- Insulating body of a 12 kV vacuum interrupter. It holds the two ends apart, keeps the vacuum for the breaker's life and carries a metal vapour shield.
- Datum: the upper end face; distances run down.
- End caps: 1 mm steel. Their flat rims, Ø80 to Ø88 mm, seal against the two end faces, which are 139 mm apart.
- Shield: a steel cup Ø64 mm and 62 mm high, with a 1 mm rim of Ø73 mm. It goes in from above, hangs by the rim with the rim's underside at 24 mm, is brazed there, and must touch neither cap.
- Contacts: Ø52 mm, with a 9 mm gap between 52 and 61 mm.
- 75 kV impulse between the ends when open.
- Air pressure on the evacuated body: about 600 N along the axis.
- Sealed in a vacuum furnace, then cast into an epoxy column about 116 mm in diameter.
- 1,800 a year.

Alumina insulates, holds a vacuum and survives the brazing furnace, which no moulded plastic does. The blank is pressed, turned while still green and fired. Both ends are then ground flat and metallised, because the caps are brazed to them.

The tube is Ø88 mm outside, level with the caps' rims, and 139 mm long. An impulse of 75 kV along it makes 0.54 kV/mm, and the outside lies in epoxy, so it needs no ribs. The wall is 7 mm. It covers the 4 mm wide brazing ring of each cap with 3 mm to spare inside. Air pressure hardly matters: 600 N / 1,781 mm² = 0.3 MPa.

Inside, a ledge narrows the bore from 74 to 66 mm. Its flat top, 24 mm down, carries the shield's rim, and the Ø64 mm cup passes with 1 mm all round. This top is metallised like the ends, because the rim is brazed to it. Below, the ledge runs out at 45° with 3 mm radii.

CAD program (build123d, mm):

```python
"""Interrupter ceramic, drawn upside down: z runs down from the finished upper end face.
The shield hangs on the ledge; stock is what the grinder takes off each end."""

from math import radians, sin, tan
from build123d import *

BOTTLE_D = 88
BOTTLE_H = 175
STEM_HEAD = (50, 8)
END_CAP_H = 14
CERAMIC_Z, CERAMIC_WALL, CERAMIC_LEDGE = STEM_HEAD[1] + END_CAP_H, 7, (24, 6, 4)  # the ledge's place, height and width
CERAMIC_L = BOTTLE_H - END_CAP_H - CERAMIC_Z


def outline(*corners):
    """A face from corners (u, v) or (u, v, radius)."""
    edges, ends = [], []
    for before, corner, after in zip(corners[-1:] + corners[:-1], corners, corners[1:] + corners[:1]):
        point = Vector(*corner[:2])
        if len(corner) == 2:
            ends.append((point, None, point))
            continue
        a, b = ((Vector(*other[:2]) - point).normalized() for other in (before, after))
        half = radians(a.get_angle(b)) / 2
        crown = point + (a + b).normalized() * (corner[2] / sin(half) - corner[2])
        ends.append((point + a * (corner[2] / tan(half)), crown, point + b * (corner[2] / tan(half))))
    for (start, crown, end), following in zip(ends, ends[1:] + ends[:1]):
        if crown is not None:
            edges.append(Edge.make_three_point_arc(start, crown, end))
        if (following[0] - end).length > 1e-6:
            edges.append(Edge.make_line(end, following[0]))
    return Face(Wire(edges))


def turn(*profile, at=Location(), mode=Mode.ADD):
    """Revolves corners (r, z) or (r, z, radius) about the z axis of a place."""
    revolve(outline(*profile).moved(at * Plane.XZ.location), Axis.Z.located(at), mode=mode)


stock = 0

(at, high, wide), outside, inside = CERAMIC_LEDGE, BOTTLE_D / 2, BOTTLE_D / 2 - CERAMIC_WALL
with BuildPart() as tube:
    turn((inside, -stock), (outside, -stock), (outside, CERAMIC_L + stock), (inside, CERAMIC_L + stock), (inside, at + high + wide, 3), (inside - wide, at + high, 3),
         (inside - wide, at, 1), (inside, at))

result = tube.part
```
